- The white top of an egg-shaped vehicle body, behind the rider's shoulders and head.
- Datum: the middle of the backrest's plane at the body's waist, 740 mm above the ground. The plane leans back 10°.
- Below, it meets side and rear panels along a level seam at the waist: 624 mm wide, reaching 223 mm behind the datum.
- A covered backrest stands through its front: 424 mm wide at 165 mm up the lean, arched to 261 mm.
- A steel belt bar, 52 mm long and 12 mm thick, is 138 mm to one side, 243 mm up the lean and 74 mm behind the plane, turned 30°. It sits between the two 6 mm ears of a steel belt post, 64 mm wide over both, which also carries the belt's reel inside the hood. The belt must pass; the hood carries none of its load.
- Three ABS pieces, bonded inside the hood, hold it: a foot at the tail, screwed to the rear deck, and a bracket on each side of the backrest, screwed to its board.
- Room: up to 410 mm above the datum.
- Seen closely from all sides. One a year.

A smooth dome with one open side suits vacuum forming, which needs a single form for this one piece. The material is ABS, drawn at 3 mm and painted.

The dome narrows all the way up, and the front face leans back with the backrest. Every wall therefore has draft, and the panel lifts straight off its form. The edge between face and dome is rounded to 16 mm, which helps the sheet stretch evenly and is kind to a shoulder.

The lower edge is trimmed 1 mm above the waist, which leaves an even seam. The opening follows the backrest's arch with 1 mm to spare all round, so only a narrow, even gap shows. The belt leaves through an 80 × 18 mm slot round its steel bar. The slot is longer than the bar and its ears need, because the hood comes down over them at an angle.

The model, in FreeCAD:

```python
"""Hood. z = 0 is the ground, forward is -y and the rider's left is +x.
The brief's datum lies at y = 60, z = 740."""

import math
import FreeCAD as App
import Part
from FreeCAD import Vector

HOOD_ROWS = ((690, 326, -130, 15, 25, 292), (740, 312, -120, 30, 40, 283), (790, 293, -105, 40, 50, 271),
             (845, 265, -88, 48, 57, 256), (900, 230, -66, 55, 62, 238), (945, 187, -44, 59, 65, 219),
             (980, 139, -20, 62, 67, 195), (1005, 86, 10, 65, 68, 157), (1019, 28, 48, 68, 69, 100))
FULLNESS = (2.5, 3.2)  # of nose and tail in plan; 2 is an ellipse
WALL = 3
WAIST_Z = 740
HOOD_Z = 741
EDGE_R = 16
LEAN = 10
HOOP_Y = 60
HOOP_D = 25
COVER_T = 1
BACK_HALF = 211
BACK_FOOT = 224
BACK_LOW = -236
BACK_CORNER = 165
BACK_TOP = 260
BACK_REAR = -46
BELT_AT = (137, 241)
BELT_TURN = 30
BELT_POST_T = 6
GUIDE_D = 12
GUIDE_L = 52
BELT_REAR = BACK_REAR - HOOP_D - BELT_POST_T  # the post's back, on which the reel lies
GUIDE_Z = BELT_REAR + BELT_POST_T / 2
BACK = App.Placement(Vector(0, HOOP_Y, WAIST_Z), App.Rotation(Vector(1, 0, 0), 90 - LEAN))  # on the hood's face: y up the lean, z forward
BELT = BACK * App.Placement(Vector(*BELT_AT, 0), App.Rotation(Vector(0, 0, 1), -BELT_TURN))


def block(x0, x1, y0, y1, z0, z1):
    return Part.makeBox(x1 - x0, y1 - y0, z1 - z0, Vector(x0, y0, z0))


def plan(row, fullness, count=56):
    """Evenly spaced points round one row, anticlockwise from the nose."""
    z, half, nose, fore, aft, tail = row
    quarter = [(math.sin(k * math.pi / 400), abs(math.cos(k * math.pi / 400))) for k in range(201)]
    fine = [Vector(half * s ** (2 / fullness[0]), fore + (nose - fore) * c ** (2 / fullness[0]), z) for s, c in quarter]
    fine += [Vector(half * c ** (2 / fullness[1]), aft + (tail - aft) * s ** (2 / fullness[1]), z) for s, c in quarter]
    run = [0]
    for a, b in zip(fine, fine[1:]):
        run.append(run[-1] + (b - a).Length)
    left = []
    for k in range(1, count // 2):
        s = run[-1] * 2 * k / count
        i = sum(r <= s for r in run) - 1
        left.append(fine[i] + (fine[i + 1] - fine[i]) * ((s - run[i]) / (run[i + 1] - run[i])))
    return [Vector(0, nose, z), *left, Vector(0, tail, z), *(Vector(-p.x, p.y, z) for p in reversed(left))]


def skin(rows, inset=0, fullness=FULLNESS):
    """The smooth solid through the rows, with its surface moved in by inset."""
    rings = [plan(row, fullness) for row in sorted(rows)]
    wires = []
    for k, ring in enumerate(rings):
        points = []
        for i, p in enumerate(ring):
            rise = Vector()
            for a, b in list(zip(rings, rings[1:]))[max(k - 1, 0):k + 1]:
                rise = rise + (b[i] - a[i]).normalize()
            points.append(p - (ring[(i + 1) % len(ring)] - ring[i - 1]).cross(rise).normalize() * inset)
        if k in (0, len(rings) - 1):  # the two ends stay flat
            level = ring[0].z + round(sum(p.z for p in points) / len(points) - ring[0].z)
            points = [Vector(p.x, p.y, level) for p in points]
        curve = Part.BSplineCurve()
        curve.interpolate(Points=points, PeriodicFlag=True, Parameters=[float(i) for i in range(len(points) + 1)])
        wires.append(Part.Wire([curve.toShape()]))
    return Part.makeLoft(wires, True, False, False, 8)


def hood_body(inset):
    body = skin(HOOD_ROWS, inset)
    body = body.cut(block(-400, 400, -200, 400, -inset, 300).transformed(BACK.toMatrix()))
    body = body.cut(block(-400, 400, -200, 400, 600, HOOD_Z - 20))
    front = [f for f in body.Faces if isinstance(f.Surface, Part.Plane) and f.normalAt(0, 0).y < -0.9]
    # the arch round the front face, without its straight foot
    arch = [e for f in front for e in f.Edges if e.CenterOfMass.z > HOOD_Z - 19]
    return body.makeFillet(EDGE_R - inset, arch)


def back_outline(grow=0):
    """The backrest: straight sides under an arch."""
    corner_r = 30
    rise = BACK_TOP - BACK_CORNER
    arch_r = (BACK_HALF ** 2 + rise ** 2) / (2 * rise)
    middle = Vector(0, BACK_TOP - arch_r, 0)
    up = Vector(BACK_HALF - BACK_FOOT, BACK_CORNER - BACK_LOW, 0).normalize()
    out = Vector(up.y, -up.x, 0)
    down = Vector(0, -1, 0)

    # centres of the rounded corners, on a line inside the straight side
    start = Vector(BACK_FOOT, BACK_LOW, 0) - out * corner_r
    low = start + up * ((BACK_LOW + corner_r - start.y) / up.y)
    gap = start - middle
    along = gap.dot(up)
    high = start + up * (math.sqrt(along ** 2 - gap.dot(gap) + (arch_r - corner_r) ** 2) - along)
    away = (high - middle).normalize()

    r = corner_r + grow
    p = [low + down * r, low + (down + out).normalize() * r, low + out * r,
         high + out * r, high + (out + away).normalize() * r, high + away * r]
    q = [Vector(-v.x, v.y, 0) for v in p]
    outline = [Part.Arc(p[0], p[1], p[2]), Part.LineSegment(p[2], p[3]), Part.Arc(p[3], p[4], p[5]),
               Part.Arc(p[5], Vector(0, BACK_TOP + grow, 0), q[5]),
               Part.Arc(q[5], q[4], q[3]), Part.LineSegment(q[3], q[2]), Part.Arc(q[2], q[1], q[0]),
               Part.LineSegment(q[0], p[0])]
    return Part.Face(Part.Wire([c.toShape() for c in outline]))


def belt_slot():
    length, width, depth = GUIDE_L + 28, GUIDE_D + 6, 40
    x, z = 6, GUIDE_Z - 1  # off the middle, since the hood comes down aslant over the belt post
    slot = block(x - length / 2, x + length / 2, -depth / 2, depth / 2, z - width / 2, z + width / 2)
    return slot.makeFillet(4, [e for e in slot.Edges if abs(e.Length - depth) < 0.001])


hood = hood_body(0)
hood = hood.cut(block(-400, 400, -200, 400, 600, HOOD_Z))
hood = hood.cut(hood_body(WALL))
back = back_outline(COVER_T + 1).translated(Vector(0, 0, 2)).extrude(Vector(0, 0, -16))
hood = hood.cut(back.transformed(BACK.toMatrix()))
hood = hood.cut(belt_slot().transformed(BELT.toMatrix()))

result = hood
Part.show(result)
```
